- Clamps a 14 to 10 AWG wire onto a flat link, in a meter socket's fifth terminal.
- Datum: screw axis and the link's underside (mm).
- Link: 13 wide and 3 thick, running through the collar. Beyond 4.7 outward of the axis it widens to 16.
- Screw: M5 x 12 from the front, in a square weld nut 9 wide and 4.2 high. At 2 N m it presses with about 2 kN, and the collar carries that back under the link.
- The wire lies across the link and must not roll out from under the screw.
- Room: the fifth jaw ends 10.5 inward of the axis; the insulator, beside and below the link, ends 8.3 inward.
- 50,000 a year, in damp air.

A U-shaped strap over the link, with a window in each leg for the link to pass through, closes the force within itself. The windows are 13.5 x 3.5 mm, too small for the link's wide end.

With the bends beside it, the nut needs about 11 mm between the legs, but a thin wire would escape beside the screw in so wide a space. So the legs close in below the nut to 6 mm, only 0.5 mm clear of the screw on each side.

That waist costs strength. Each leg pulls with 1 kN at an offset of 2.5 mm, and a section of 19 x 1.5 mm then bends at about 350 MPa; the pull itself adds 35 MPa, which makes 385 MPa. The bars under the link, 4.5 mm high, see about 330 MPa. I use S355 for that reason. Its yield point is 355 MPa, so the legs' surface still yields at 2 N m. The full section bends through only at 355 x 19 x 1.5² / 4 = 3.8 N m, against 2.5 N m here; there is little margin, so 2 N m needs a test.

It is pierced, sheared and formed on a multi-slide, and zinc plated once the nut is welded in.

CAD program (OpenSCAD, mm):

```openscad
// Terminal collar.

$fn = 96;
eps = 0.01;

BEND_R = 1.2;
M5_CLEAR = 5.5;
LINK_T = 3;
LINK_W = 13;
COLLAR_T = 1.5;
COLLAR_W = 14;
COLLAR_L = 19;
COLLAR_TOP = 14.3;
COLLAR_FOOT = -4.5;
// the legs close in beside the screw, so that 14 to 10 AWG wire stays under it
WIRE_WAY = 6;
WAIST_Z = [6.3, 9];
COLLAR_LINE = [
    for (z = [COLLAR_TOP - COLLAR_T / 2, WAIST_Z[1]]) [(COLLAR_W - COLLAR_T) / 2, z],
    for (z = [WAIST_Z[0], COLLAR_FOOT]) [(WIRE_WAY + COLLAR_T) / 2, z]
];
COLLAR_WINDOW = [LINK_W + 0.5, LINK_T + 0.5];

// A line and its mirror image, as one.
function both_sides(half) = concat(
    [for (i = [len(half) - 1 : -1 : 0]) [-half[i][0], half[i][1]]],
    half
);

function unit(v) = v / norm(v);
function left(v) = [-v[1], v[0]];

// Arc round corner b of the path a-b-c, with centre line radius r, at distance d to its left.
function bend(a, b, c, r, d) =
    let (
        u = unit(b - a),
        v = unit(c - b),
        turn = atan2(cross(u, v), u * v),
        centre = b - u * r * tan(abs(turn) / 2) + left(u) * r * sign(turn),
        start = atan2(u[1], u[0]),
        steps = ceil($fn * abs(turn) / 360)
    )
    [for (k = [0 : steps])
        let (heading = start + turn * k / steps)
        centre + (d - r * sign(turn)) * [-sin(heading), cos(heading)]];

// One edge of a bent strip, at distance d to the left of its centre line.
function edge(line, r, d) =
    let (n = len(line) - 1)
    concat(
        [line[0] + d * left(unit(line[1] - line[0]))],
        [for (i = [1 : n - 1]) each bend(line[i - 1], line[i], line[i + 1], r, d)],
        [line[n] + d * left(unit(line[n] - line[n - 1]))]
    );

function reversed(points) = [for (i = [len(points) - 1 : -1 : 0]) points[i]];

// Section of a strip that is bent along a centre line, with inside radius r.
module strip(line, t, r) {
    polygon(concat(
        edge(line, r + t / 2, t / 2),
        reversed(edge(line, r + t / 2, -t / 2))
    ));
}

// A bent strip, centred on the plane of its section.
module folded(line, t, r, length) {
    rotate([90, 0, 0])
        linear_extrude(height = length, center = true)
            strip(line, t, r);
}

module collar() {
    difference() {
        folded(both_sides(COLLAR_LINE), COLLAR_T, BEND_R, COLLAR_L);

        translate([-COLLAR_W / 2, -COLLAR_WINDOW[0] / 2, 0])
            cube([COLLAR_W, COLLAR_WINDOW[0], COLLAR_WINDOW[1]]);

        translate([0, 0, COLLAR_FOOT - eps])
            cylinder(h = COLLAR_TOP - COLLAR_FOOT + 2 * eps, r = M5_CLEAR / 2);
    }
}

collar();
```
